A toy robot's arm ends in an upright barrel that stores a capped spare marker, and this cap closes the barrel's foot and joins it to the link below. Measured up from the cap's underside on the barrel's axis, the link's 15 mm spigot enters by 5 mm, an O-ring of 8.5 x 2 mm that grips the marker's cap sits directly on that spigot, a lifting ring with a 10 mm hole rests at 8.4 mm, and the barrel, 35 mm outside and 31.4 mm inside, begins at 11.2 mm. The marker's cap, up to 9.2 mm across, passes down the middle. Pulling the arm can send 70 N through the joint, which is never opened again; the yearly need is 20,000.

Two tubes of different size have to be joined on one axis, with a seat for an O-ring between them. A bowl turned about that axis does it, injection moulded in ABS so that it can be cemented to its neighbours.

A spigot 31.2 mm across and 4 mm high enters the barrel, and a socket 15.2 mm across takes the link. Under a straight pull of 70 N the smaller joint carries 70 / (3.14 x 15 x 4.7) = 0.3 MPa, little for a cemented joint.

Above the socket an inward ledge with a 10 mm bore does two jobs: the lifting ring rests on top, and the O-ring is shut in beneath. The ring's room is 2.3 mm high, so the link's spigot closes it without crushing the 2 mm ring.

The rim is 34 mm across, slightly less than the barrel, and stops 0.7 mm short of it. That shadow gap hides small errors in the joint. The inside is hollowed to keep the walls even.

CAD program (CadQuery, mm):

```python
"""Barrel cap. z from the cap's underside. The link is cemented in the socket, and shuts the O-ring in under the ledge, on which the lifter rests."""

import cadquery as cq

INNER_WALL = 1.8
PLAY = 0.1
BARREL_D = 35
BARREL_Z = 108
CAP_Z, CAP_D, CAP_GAP, CAP_SPIGOT = 96.8, 34, 0.7, 4
LINK_SPIGOT_D, LINK_SPIGOT, LIFTER_LEDGE = 15, 5, 8.4
SPARE_RING_LIP_D = 10
SPARE_RING_ROOM = 2.3

rim, top, spigot = CAP_D / 2, BARREL_Z - CAP_Z, BARREL_D / 2 - INNER_WALL - PLAY
socket, bore, depth = LINK_SPIGOT_D / 2 + PLAY, SPARE_RING_LIP_D / 2, LINK_SPIGOT + SPARE_RING_ROOM
cap = (
    cq.Workplane("XZ")
    .moveTo(socket + 1.8, 0)
    .spline([(13.8, 2.4), (16.3, 6), (rim, top - CAP_GAP)], includeCurrent=True)
    .polyline([(rim - 0.8, top - CAP_GAP), (rim - 0.8, top), (spigot, top), (spigot - 0.05, top + CAP_SPIGOT - 0.4),
               (spigot - 0.4, top + CAP_SPIGOT), (spigot - 1.2, top + CAP_SPIGOT), (spigot - 1.3, top - 3)], includeCurrent=True)
    .spline([(12.8, 4.4), (socket + 1.6, 2.2)], includeCurrent=True)
    .polyline([(socket + 1.5, LINK_SPIGOT + 0.8), (socket + 0.5, LIFTER_LEDGE), (bore, LIFTER_LEDGE), (bore, depth),
               (socket - 1, depth), (socket, LINK_SPIGOT + 0.3), (socket + 0.05, 0.3), (socket + 0.35, 0)], includeCurrent=True)
    .close()
    .revolve(360, (0, 0, 0), (0, 1, 0))
)

result = cap
```
